A swinging roller evens out film tension in a coating machine. Two arms carry it; this is the shaft they swing on, held in an upright plate behind them.

Stations are from the plate's front face.

- Front arm: rear face 288 in front. An M10 screw passes through it and reaches 16 into the shaft.
- Rear arm: stainless steel, hub 62 across, bore 30, from 75 to 63 in front; it must not slip.
- Two bearings 6206 (bore 30, width 16, inner ring 40 across) lie at the ends of a housing that runs from 12 in front to 88 behind.
- Lever: bore 25, from 88 to 104 behind. It holds the rear bearing's inner ring and is locked by an 8 mm cross pin at 96.5.
- Film load: 240 N, 185 in front and 100 off the axis, swinging ±20°.
- If the film breaks, a buffer stops the lever; allow 200 N m, still to be tested.
- Quantity: 12 a year.

This shaft is a cantilever that also carries torque. At the front bearing the film bends it with 240 N x 181 mm = 43 N m, or 16 N/mm² on 30 mm diameter.

The weakest place in torsion is the rear end, 25 mm across and drilled for the 8 mm pin. There 200 N m on about 2240 mm³ gives 90 N/mm² in shear, which C45 bears.

The rear arm's fit must pass on the same 200 N m. Its 0.06 mm grips the seat, 30 mm across and 12 long, with at most 150 N/mm². Pressed on cold, at a friction of 0.08, that holds about 200 N m, with nothing to spare. So the arm is heated to 250 °C and slid on dry: at a friction of 0.14 the fit holds over 300 N m.

From front to rear, the steps fall away on both sides of the collar, so each part goes on from its own end:

- **25 mm**, between the arms, with an M10 thread 24 deep in its front end.
- **30.06**, a shrink fit for the rear arm.
- **55 mm collar**, which squares that arm.
- **38 mm shoulder**, which meets only the front bearing's inner ring.
- **30.01**, through both bearings. It stops 0.5 short of the housing's end, so the lever presses on the ring and not on the shaft.
- **24.96**, for the lever.

It is turned from both ends and nickel-plated. The pin's hole is drilled and reamed through lever and shaft together, with the lever pushed against the ring: each bearing may be up to 0.12 narrow, so holes made apart might not line up.

The model, in CadQuery:

```python
"""Dancer shaft, along y. The plate's front face is at y = 465 (WALL), and y grows toward the rear."""

import cadquery as cq

WALL = 465
WEB_Y = 280
FACE = 200
FACE_0, FACE_1 = WEB_Y - FACE / 2, WEB_Y + FACE / 2
JOURNAL = 30
SHOULDER = 38
SLIP = 0.04
TIGHT = 0.06
SHAFT_FIT = 0.01
HOUSING_L = 100
HOUSING_0 = WALL - 12
HOUSING_1 = HOUSING_0 + HOUSING_L
ARM_T = 12
ARM_FRONT, ARM_REAR = FACE_0 - 3 - ARM_T, FACE_1 + 10
LEVER_T = 15
LEVER_PIN_D = 8
LEVER_PIN_Y = HOUSING_1 + 1 + LEVER_T / 2


def stepped(start, steps, edge=0.5):
    """A shaft from start through rising steps of (diameter, end), chamfered at both ends."""
    corners, at = [], start
    for d, end in steps:
        corners += [(d / 2, at), (d / 2, end)]
        at = end
    first, last = steps[0][0] / 2, steps[-1][0] / 2
    section = [
        (0, start), (first - edge, start), (first, start + edge),
        *corners[1:-1],
        (last, at - edge), (last - edge, at), (0, at),
    ]
    return cq.Workplane("XY").polyline(section).close().revolve(360, (0, 0, 0), (0, 1, 0))


shaft = stepped(ARM_FRONT + ARM_T, [
    (25, ARM_REAR),
    (JOURNAL + TIGHT, ARM_REAR + ARM_T),
    (55, ARM_REAR + 40),
    (SHOULDER, HOUSING_0),
    (JOURNAL + SHAFT_FIT, HOUSING_1 - 0.5),
    (25 - SLIP, HOUSING_1 + 22),
])
bore = cq.Workplane("XZ", origin=(0, ARM_FRONT, 0)).circle(10 / 2).extrude(-36)
lever_pin = cq.Workplane("XY").center(0, LEVER_PIN_Y).circle(LEVER_PIN_D / 2).extrude(JOURNAL, both=True)

result = shaft.cut(bore).cut(lever_pin)
```
